A hand press is worked by swinging an arm round. The piece wanted here is the grip at the arm's end, which also serves as a swinging weight.

It must:
- fill the palm comfortably and let the hand turn round it during a 300 degree swing;
- weigh between 150 and 250 g, so that its speed adds to the pull;
- fit the arm's end, a flat round face 12 mm across with an M6 stud standing out 12.5 mm from its centre;
- take 500 N across the stud, at the peak of a slammed stroke;
- measure no more than 60 mm across, to leave finger room beside the frame;
- stay presentable on a shop counter under daily handling.

We need 2,000 a year.

Weight in a small, smooth grip points to brass, turned from bar and polished. A 36 mm sphere has a volume of 24.4 cm³, so it weighs about 0.2 kg, in the middle of the range. A sphere also feels the same from every side as the hand turns round it.

One flat is cut where the arm joins. It is 12 mm across, the same as the arm's end, so the two meet edge to edge without a step, and the joint's full face helps to resist the sideways pull. The M6 thread is 14.5 mm deep in a hole drilled 18 mm deep, so the 12.5 mm of stud cannot bottom before the faces close.

The part in CadQuery (millimetres):

```python
"""Ball."""

from math import radians, sqrt, tan
import cadquery as cq

STUD_M = 6
BAR_END_D = 12
BALL_D = 36
BALL_FLAT = sqrt(BALL_D**2 - BAR_END_D**2) / 2
BALL_TAP = 14.5
BALL_DRILL = 18


def blind_hole(d, tap_depth, drill_depth):
    """A blind M6 hole, sunk from z = 0 toward +z, with the drill's point."""
    core = (d - 1) / 2
    return (
        cq.Workplane("XZ")
        .polyline([(0, 0), (d / 2, 0), (d / 2, tap_depth), (core, tap_depth), (core, drill_depth), (0, drill_depth + core * tan(radians(31)))])
        .close()
        .revolve(360, (0, 0, 0), (0, 1, 0))
    )


ball = (
    cq.Workplane("XZ")
    .moveTo(0, 0)
    .lineTo(BAR_END_D / 2, 0)
    .threePointArc((BALL_D / 2, BALL_FLAT), (0, BALL_FLAT + BALL_D / 2))
    .close()
    .revolve(360, (0, 0, 0), (0, 1, 0))
    .cut(blind_hole(STUD_M, BALL_TAP, BALL_DRILL))
)

result = ball
```
